- Lid of a robot vacuum's dust drawer, opened with a thumb over the waste bin. It should swing well past 90° and let the owner see how full it is.
- Datum: floor z 0, robot's centre, x rearward, mm.
- Opening: x 58 to 120, y -76 to 53, in a rim at z 59. Foam 1.5 mm thick seals between.
- Hinge: 1.96 mm pins at x 128, z 61.6, held in cheeks whose inner faces are at y -53.1 and 29.1.
- Catch: a ledge 10 mm wide on the drawer's front, centred on y -12, underside z 49.5, front edge x 53.05.
- The drawer slides forward into the robot under two fixed ribs of its shell, 1.5 mm wide, at y -72 and 47, undersides at z 62.3.
- In front of the drawer stands a wall, x 50 to 52, with a window for the catch: y -27 to 3, z 45.7 to 63.
- Inside, up to 2,700 Pa below the room's pressure.

Suction pulls the lid shut, so the catch only has to press the foam. On a 62 mm span, 2,700 Pa bends a 2 mm ABS plate by about 0.3 mm, which the seal follows. Clear ABS shows the dust.

The plate lies at z 60 to 62. That squeezes the foam to 1 mm and passes 0.3 mm under the ribs; the front edge is bevelled so that it cannot catch on them. The knuckles rise to z 63.9 and pass between the ribs.

A tab 1.4 mm thick hangs from the front edge and snaps under the ledge. Its barb is sloped, so it draws the lid down as it closes. Springing 0.75 mm over 10.5 mm strains it by 1.5 x 1.4 x 0.75 / 10.5² = 1.4%, which ABS stands repeatedly. A 26 mm wide tongue above it gives the thumb a hold. Both enter the wall's window, with 2 mm to spare at each side of the tongue and 0.6 mm below the tab. The barb is moulded through a window in the lid.

Two knuckles with 2.15 mm bores turn freely on the pins.

The part in build123d (millimetres):

```python
"""Dust lid."""

import math
from functools import cache
from build123d import *

def tan(degrees):
    return math.tan(math.radians(degrees))


DRAFT = 0.8
PIN_BORE = 2.15
HINGE_PIN = {"d": 1.96, "length": 10, "head": (3.4, 0.8), "knurl": 3.6, "seat": 1.93, "bore": PIN_BORE}
BIN_X = 54
BIN_Y = 80
BIN_Z = (11, 57)
TANK_X, PUMP_ROOM_Y, COVER_T = 122, 55, 2
COVER_Z = BIN_Z[1] + COVER_T
LID_Z, LID_HINGE, LID_KNUCKLES = COVER_Z + 1, (128, 61.6), (-50, 26)
LID_CATCH, LID_CATCH_Z, LID_TONGUE = (53, -12), 49.5, 26
SIDE = Plane.XZ  # sketches in (x, z), heights along -y


def disc(d, x=0, y=0):
    return Face(Wire.make_circle(d / 2, Plane((x, y, 0))))


def poly(*points):
    """A polygon; a third number rounds that corner."""
    face = Face(Wire.make_polygon([(p[0], p[1]) for p in points]))
    for x, y, r in (p for p in points if len(p) > 2 and p[2]):
        face = face.fillet_2d(r, [face.vertices().sort_by_distance((x, y, 0))[0]])
    return face if face.normal_at().Z > 0 else -face


def rect(x0, x1, y0, y1, r=0):
    return poly((x0, y0, r), (x1, y0, r), (x1, y1, r), (x0, y1, r))


def panel(w, h, x=0, y=0, r=0):
    return rect(x - w / 2, x + w / 2, y - h / 2, y + h / 2, r)


def grown(limits, by, r=0):
    return rect(limits[0] - by, limits[1] + by, limits[2] - by, limits[3] + by, r)


def prisms(z0, z1, *sketches, draft=DRAFT, on=Plane.XY):
    """Sketches at height z0, extruded to z1; their sides lean in on the way."""
    way, solids = Vector(0, 0, math.copysign(1, z1 - z0)), []
    for face in (face for sketch in sketches for face in sketch.faces()):
        solid = extrude(Pos(0, 0, z0) * face, amount=abs(z1 - z0), dir=way, mode=Mode.PRIVATE).solid()
        if draft:
            solid = solid.draft([f for f in solid.faces() if abs(f.normal_at().Z) < 0.01], Plane((0, 0, z0), z_dir=way), draft)
        solids.append(on * solid)
    return solids


def block(z0, z1, sketch, draft=DRAFT, on=Plane.XY):
    return prisms(z0, z1, sketch, draft=draft, on=on)[0]


def pad(z0, z1, *sketches, draft=DRAFT, on=Plane.XY):
    """A drafted extrusion from its root z0 to its tip z1."""
    add(prisms(z0, z1, *sketches, draft=draft, on=on))


def pocket(z0, z1, *sketches, draft=DRAFT, on=Plane.XY):
    """A drafted cut from its mouth z0 to its floor z1."""
    add(prisms(z0, z1, *sketches, draft=draft, on=on), mode=Mode.SUBTRACT)


def plate(z0, z1, *sketches, on=Plane.XY):
    pad(z0, z1, *sketches, draft=0, on=on)


def pierce(z0, z1, *sketches, on=Plane.XY):
    pocket(z0, z1, *sketches, draft=0, on=on)


def snap_hook(under, catch, slope, width=9, t=1.5, barb=0.8):
    """A hook that stands on a plate and catches toward +x, and the window through which its barb is moulded."""
    lean, nose = (catch - under) * tan(DRAFT), catch + barb * slope
    sides = block(under, nose + 4, panel(20, width))
    hook = poly((-t - lean, under), (-lean, under), (0, catch), (barb, nose), (barb - 0.02, nose + 0.5), (-0.4, nose + 2.6), (lean - t, nose + 2.6))
    window = poly((-lean, under), (barb + 1, under), (barb + 0.5, nose), (barb, nose), (0, catch))
    return [(block(-width, width, outline, 0, SIDE) & sides).solid() for outline in (hook, window)]


def dust_mouth(by=0.0):
    return grown((BIN_X + 4, TANK_X - 2, 4 - BIN_Y, PUMP_ROOM_Y - 2), by, 2 + by)


def knuckle(r=2.3):
    return disc(2 * r, *LID_HINGE)


def hinge_holes(d):
    return [block(-LID_KNUCKLES[0] - 4, 200, knuckle(d / 2), 0, SIDE), block(-LID_KNUCKLES[1] + 4, -200, knuckle(d / 2), 0, SIDE)]


def lid_hook():
    """The tab that hangs from the lid's front edge; its sloped barb draws the lid down, and a thumb bends it forward."""
    top = LID_Z + COVER_T
    return [Pos(*LID_CATCH, top) * Rot(180, 0, 0) * solid for solid in snap_hook(0, top - LID_CATCH_Z, 0.7, t=1.4)]


@cache
def make_dust_lid():
    (x, z), (hook, window), top = LID_HINGE, lid_hook(), LID_Z + COVER_T
    arm = knuckle() + rect(TANK_X - 2, x, LID_Z, LID_Z + COVER_T)
    with BuildPart() as lid:
        plate(LID_Z, top, dust_mouth(4))
        pierce(-100, 100, poly((BIN_X, z), (BIN_X + 3, top), (BIN_X, top)), on=SIDE)  # leads in under the shell's ribs
        plate(LID_Z, top, rect(LID_CATCH[0] - 3.5, BIN_X + 4, LID_CATCH[1] - LID_TONGUE / 2, LID_CATCH[1] + LID_TONGUE / 2, 1))
        add(hook)
        add(window, mode=Mode.SUBTRACT)
        for y in LID_KNUCKLES:
            plate(-y - 2.9, -y + 2.9, arm, on=SIDE)
        add(hinge_holes(HINGE_PIN["bore"]), mode=Mode.SUBTRACT)
    return lid.part


result = make_dust_lid()
```
